On a self-balancing board the rider stands on a rubber mat. We need the stiff plate under it, which passes the foot's movement to two switches. Measure x along the board from its middle, y across and z up from the wheel axis, in mm.

The mat's pocket spans x 100 to 210 and y ±61, with corner radii of 39 inboard and 6 outboard; its ceiling is at z 28. Six mat pegs, 4 in diameter with barbs behind a 2 mm neck, stand at x 122, 150 and 178, y ±45.

Below is the frame's flat top at z 20. The plate must sink 3 mm and then rest there, carrying 540 N, or double that in a bump. Guide holes, 12.3 at their narrowest, pass through the frame at (198, ±47). The switch domes under them top out at z 9 and must be held down by 0.4 at rest. Build quantity: 120,000 a year.

The foot's load should go straight into the frame, so the plate needs many points of contact more than bending strength. I mould it in ABS as a shallow tray: a 2 mm skin, which suits the pegs' necks, with a 1.5 mm rim and a grid of 1.4 mm ribs. Rim and ribs end at z 23, which leaves the 3 mm of travel. Ribs every 14 and 18 mm keep the skin's free spans short once the plate has landed. With straight walls, the ribs and the inside of the rim would grip the mould as the plate shrinks. So they have 1° of draft on each side, which tapers the ribs from 1.4 mm at the skin to 1.3 at z 23, and the rim from 1.6 to 1.5.

Two stubs reach down to z 8.6, which gives the domes their 0.4 mm of preload. They are 11.8 mm across at the tip, about 0.2 mm clear of the guide holes on each side. Solid stubs would be six times as thick as the skin and would sink as they cool, so they are hollow from above, with walls and ends of about 2 mm. Six 4 mm holes take the pegs.

The part in CadQuery (millimetres):

```python
"""Pad plate. A ribbed plate that lands on the frame, with a hollow stub over each switch."""

import math
import cadquery as cq

DRAFT = 1  # degrees, where no other is named
DECK_Z = 28
PAD = [(97, -64, 42), (213, -64, 9), (213, 64, 9), (97, 64, 42)]
PAD_TRAVEL = 3
PAD_PEGS = [(x, y) for x in (122, 150, 178) for y in (-45, 45)]
FRAME_TOP = 20
DOMES = [(198, -47), (198, 47)]
DOME_TOP = 9
DOME_PRELOAD = 0.4
STUB_D = 12


def slope(height, draft=DRAFT):
    return abs(height) * math.tan(math.radians(draft))


def outline(grow, z):
    """The pad's rounded outline at height z, moved outward by grow."""
    x0, y0, r0 = PAD[0][0] - grow, PAD[0][1] - grow, PAD[0][2] + grow
    x1, y1, r1 = PAD[2][0] + grow, PAD[2][1] + grow, PAD[2][2] + grow
    return (
        cq.Workplane("XY", origin=(0, 0, z))
        .moveTo(x0 + r0, y0)
        .lineTo(x1 - r1, y0)
        .tangentArcPoint((x1, y0 + r1), relative=False)
        .lineTo(x1, y1 - r1)
        .tangentArcPoint((x1 - r1, y1), relative=False)
        .lineTo(x0 + r0, y1)
        .tangentArcPoint((x0, y1 - r0), relative=False)
        .lineTo(x0, y0 + r0)
        .tangentArcPoint((x0 + r0, y0), relative=False)
        .close()
    )


def pad(*levels):
    """The pad's outline carried through levels (height, growth)."""
    wires = [outline(grow, z).val() for z, grow in levels]
    return cq.Workplane(obj=cq.Solid.makeLoft(wires, True))


def post(at, root, tip, d, draft=DRAFT):
    """A round boss or core pin, d across at its tip."""
    return (
        cq.Workplane("XZ", origin=(at[0], at[1], 0))
        .polyline([(0, root), (d / 2 + slope(tip - root, draft), root), (d / 2, tip), (0, tip)])
        .close()
        .revolve(360, (0, 0, 0), (0, 1, 0))
    )


def rib(plane, middle, root, tip, width=1.3):
    """A long bar across the plane, width at its tip, growing by the draft toward its root."""
    a, b = width / 2, width / 2 + slope(tip - root)
    return (
        cq.Workplane(plane)
        .polyline([(middle - a, tip), (middle + a, tip), (middle + b, root), (middle - b, root)])
        .close()
        .extrude(220, both=True)
    )


PLATE_TOP, PLATE_SKIN, PEG_D = DECK_Z, 2, 4

under, landing = PLATE_TOP - PLATE_SKIN, FRAME_TOP + PAD_TRAVEL

plate = pad((landing, -3.2), (PLATE_TOP, -3.1))
plate = plate.cut(pad((landing, -4.7), (under, -4.7 - slope(under - landing))))

grid = [rib("XZ", x, under, landing) for x in range(115, 190, 14)]
grid += [rib("YZ", y, under, landing) for y in range(-36, 37, 18)]
inside = outline(-4, landing).extrude(under - landing)
for bar in grid:
    plate = plate.union(bar.intersect(inside))

for at in DOMES:
    plate = plate.union(post(at, under, DOME_TOP - DOME_PRELOAD, STUB_D - 0.2, 0.5))
for at in DOMES:
    plate = plate.cut(post(at, PLATE_TOP, DOME_TOP + 1.6, STUB_D - 4, 0.5))

pegs = (
    cq.Workplane("XY", origin=(0, 0, under))
    .pushPoints(PAD_PEGS)
    .circle(PEG_D / 2)
    .extrude(PLATE_SKIN)
)
result = plate.cut(pegs)
```
